Inside a sealed battery, twelve upright cells need a carrier near their lower ends.

- Cells: up to 18.6 mm across, three by four at 19.6 mm pitch, passing right through. Datum: the carrier's underside, at the middle of the pattern; Z up.
- It rests on a ledge 1 mm wide inside a case whose opening there is 60.7 x 80.3 mm, with corners of radius 10.8. Three 5 mm posts on the case's floor also meet its underside, at X, Y = -9.8, 0; 9.8, 0; and 9.8, -19.6. Case ribs, 2.6 mm thick, reach 3.5 mm in between the outer cells.
- Liquid resin is poured on top, up to Z 55.5, and must not run below; sealant may close small gaps.
- Gas from a venting cell, and three 1.2 mm wires, must get from the space below to above the resin. The wires start beside X, Y = -9.8, 19.6; -9.8, -19.6; and 9.8, 19.6.
- A second cell holder begins at Z 57.5. Between each four cells it has an opening 6.7 mm across.
- It must not feed a fire. Needed: 10,000 a year.

The carrier is a dam with chimneys. A 3 mm plate fills the case's opening with 0.15 mm of play and is notched round the case's ribs. Twelve bores of 18.65 mm take the largest cell, and sealant closes what is left.

Between four cells there is a free circle of 27.7 - 18.65 = 9 mm. Three chimneys, 8.8 mm across at the foot, use that space, one at each place where a wire starts. They rise to Z 57.5, which is 2 mm above the resin and where the upper holder begins. Their bores narrow from 6.6 to about 5.5 mm, so each still passes gas round its 1.2 mm wire.

Flame-retardant PC-ABS keeps the part from feeding a fire. It is injection moulded, parted at half the plate's height. Long core pins form the chimneys, which is why these taper. Their walls are 1.1 mm, thin but held by the resin once it sets.

The part in CadQuery (millimetres):

```python
"""Cell tray. Bedded in sealant on the case's ledge and round the cells, it dams the resin and keeps their lower ends free.
Its chimneys lead a venting cell's gas, and three wires, from there up to the room above the resin."""

import math
from itertools import product as grid
import cadquery as cq

SIDES = (1, -1)
fine_draft = 0.55
cell_l = 65
cell_pitch = 19.6
strip_t = 0.3
case_w = 67.6
case_l = 87.2
case_r = 14.2
case_wall = 3.5
plenum = 2
cell_bay_d = 18.65  # takes an 18650 at its largest, 18.6
holder_h = 4
tray_t = 3
tray_play = 0.15
chimney_d = 8.8
chimney_wall = 1.1
cell_z = case_wall + plenum + strip_t
cells_top = cell_z + cell_l
tray_z = cell_z + 1.5
chimney_top = cells_top - 2 - holder_h
chimneys = [(x * cell_pitch / 2, y * cell_pitch) for x, y in ((-1, 1), (-1, -1), (1, 1))]  # between four cells, one at each place where a wire starts
cell_places = [(x * cell_pitch, y * cell_pitch) for x, y in grid((-1, 0, 1), (-1.5, -0.5, 0.5, 1.5))]


def case_size(inset, z):
    """Width, length and corner radius at height z, so far inside the case's drafted skin."""
    less = inset - z * math.tan(math.radians(fine_draft))
    return case_w - 2 * less, case_l - 2 * less, case_r - less


def case_ribs(grow=0.0):
    """The case's drafted ribs, in the tray's frame."""
    x, y, reach, root = case_w / 2 - 1.8, case_l / 2 - 1.8, 5.2 + grow, 2.6 + 2 * grow
    z0 = case_wall - 0.5
    base = cq.Workplane("XY", origin=(0, 0, z0 - tray_z))
    side_ribs = (
        base.pushPoints([(s * (x - reach / 2), k * cell_pitch) for s, k in grid(SIDES, (-1, 0, 1))])
        .rect(reach, root)
        .extrude(cells_top - z0, taper=fine_draft)
    )
    end_ribs = (
        base.pushPoints([(k * cell_pitch, s * (y - reach / 2)) for s, k in grid(SIDES, (-0.5, 0.5))])
        .rect(root, reach)
        .extrude(cells_top - z0, taper=fine_draft)
    )
    return side_ribs, end_ribs


top = chimney_top - tray_z
tray_w, tray_l, tray_r = case_size(case_wall + tray_play, tray_z)
side_ribs, end_ribs = case_ribs(tray_play)

stacks = (
    cq.Workplane("XY", origin=(0, 0, tray_t))
    .pushPoints(chimneys)
    .circle(chimney_d / 2)
    .extrude(top - tray_t, taper=fine_draft)
)
flues = (
    cq.Workplane("XY")
    .pushPoints(chimneys)
    .circle(chimney_d / 2 - chimney_wall)
    .extrude(top, taper=fine_draft)
)
cell_rooms = cq.Workplane("XY").pushPoints(cell_places).circle(cell_bay_d / 2).extrude(top)

result = (
    cq.Workplane("XY")
    .rect(tray_w, tray_l)
    .extrude(tray_t)
    .edges("|Z")
    .fillet(tray_r)
    .union(stacks)
    .cut(flues)
    .cut(cell_rooms)
    .cut(side_ribs)
    .cut(end_ribs)
)
```
